Please design the hub that carries a chain sprocket's toothed plate on a taper bush. Heights run from the hub's back face, on its axis.

- **Plate:** S355 steel, bore 95.00 mm, from 0 to 11.96 mm, with a 0.6 mm chamfer at the bore's front edge. Its front seat is flat out to 112 mm diameter. The two become one solid unit, and nothing may stand behind height 0.
- **Bush:** enters from the front at 31.75 mm. Its seat is 69.85 mm across there and narrows to the back at 8 degrees included.
- **Screws:** two 7/16-14, 22.2 mm long, at plus and minus 95 degrees on a 66.7 mm circle. They thread in the hub and draw the bush in.
- **Release:** at 0 degrees on that circle only the bush is threaded; the screw needs a floor to push on.

The hub sees 808 N m either way, a rotating 5.9 kN radial pull at 5.8 mm, and about 25 MPa from the bush. It works indoors, oiled. We need 1,000 a year.

The bush's pressure sets the wall. At 101.6 mm outside diameter, 11.7 mm remains beside the release hole, so hoop stress is about 25 × 34.9 / 11.7 = 75 MPa. S355 yields at over four times that, and welds to the plate without preheat.

The hub is turned from hollow bar, which saves drilling out the core. A 95.08 mm spigot presses into the plate and centres it against a square shoulder. A 5 mm, 45 degree bevel at the back takes a ring weld, later faced flush. Torque loads that weld to 17 kN / 1,490 mm² = 11 MPa.

The shoulder ends in a 0.3 mm land below a 1.5 mm blend, so its rim is no feather edge. The screw holes run right through for tapping. The release hole is smooth, 19 mm deep, with a 118 degree floor that stops the 22.2 mm screw while its socket is still near the face. All three are drilled whole; boring the cone afterwards opens them. Rim and mouth have 0.6 mm chamfers.

The part in CadQuery (millimetres):

```python
"""Hub."""

from math import cos, radians, sin, tan
import cadquery as cq

PLATE_T = 11.66  # standard tooth width
PAD_H = 0.3
PAD_Z = PLATE_T + PAD_H
HUB_D = 101.6
HUB_L = 31.75
FOOT_R = 1.5  # blend into the plate
FOOT_LAND = 0.3  # in place of a feather edge
FOOT_D = HUB_D + 2 * FOOT_R
CHAMFER = 0.6
CONE_D = 69.85
CONE_ANGLE = 4
HOLE_CIRCLE = 66.7
SCREW_D = 11.11  # 7/16-14 UNC
SCREW_ANGLE = 95  # each side of the jacking hole, for a bush whose screws stand 170 degrees apart
JACK_D = 11.5
JACK_DEPTH = 19
DRILL_POINT = 118  # floor of the jacking hole
SPIGOT_D = 95
PRESS = 0.08  # interference on the diameter
WELD_DEPTH = 5  # single-bevel groove on the back, for a MIG ring weld
WELD_ANGLE = 45  # on the hub
WELD_W = WELD_DEPTH * tan(radians(WELD_ANGLE))


def polar(radius, angle):
    return radius * cos(radians(angle)), radius * sin(radians(angle))


JACK_AT = polar(HOLE_CIRCLE / 2, 0)
SCREWS_AT = [polar(HOLE_CIRCLE / 2, side * SCREW_ANGLE) for side in (1, -1)]


def cone_r(z):
    """The radius of the taper bore at z from the back."""
    return CONE_D / 2 - (HUB_L - z) * tan(radians(CONE_ANGLE))


spigot_r, foot_z = (SPIGOT_D + PRESS) / 2, PAD_Z + FOOT_LAND
hub = (
    cq.Workplane("XZ")  # boss, cone, spigot with weld bevel, shoulder and foot
    .moveTo(HUB_D / 2, HUB_L)
    .lineTo(HUB_D / 2, foot_z + FOOT_R)
    .tangentArcPoint((FOOT_D / 2, foot_z), relative=False)
    .lineTo(FOOT_D / 2, PAD_Z)
    .lineTo(spigot_r, PAD_Z)
    .lineTo(spigot_r, WELD_DEPTH)
    .lineTo(spigot_r - WELD_W, 0)
    .lineTo(cone_r(0), 0)
    .lineTo(cone_r(HUB_L), HUB_L)
    .close()
    .revolve(360, (0, 0), (0, 1))
)
hub = hub.faces(">Z").edges().chamfer(CHAMFER)  # rim and mouth
hub = hub.faces("<Z").edges(cq.selectors.RadiusNthSelector(0)).chamfer(CHAMFER)

# tapped half holes, where the screws draw the bush in
screws = cq.Workplane("XY").pushPoints(SCREWS_AT).circle(SCREW_D / 2).extrude(HUB_L)

# smooth half hole, whose floor takes the jacking screw
jack = (
    cq.Workplane("XZ")
    .polyline([
        (0, 0),
        (JACK_D / 2, 0),
        (JACK_D / 2, -JACK_DEPTH),
        (0, -JACK_DEPTH - JACK_D / 2 / tan(radians(DRILL_POINT / 2))),
    ])
    .close()
    .revolve(360, (0, 0), (0, 1))
    .translate((*JACK_AT, HUB_L))
)

result = hub.cut(screws).cut(jack)
```
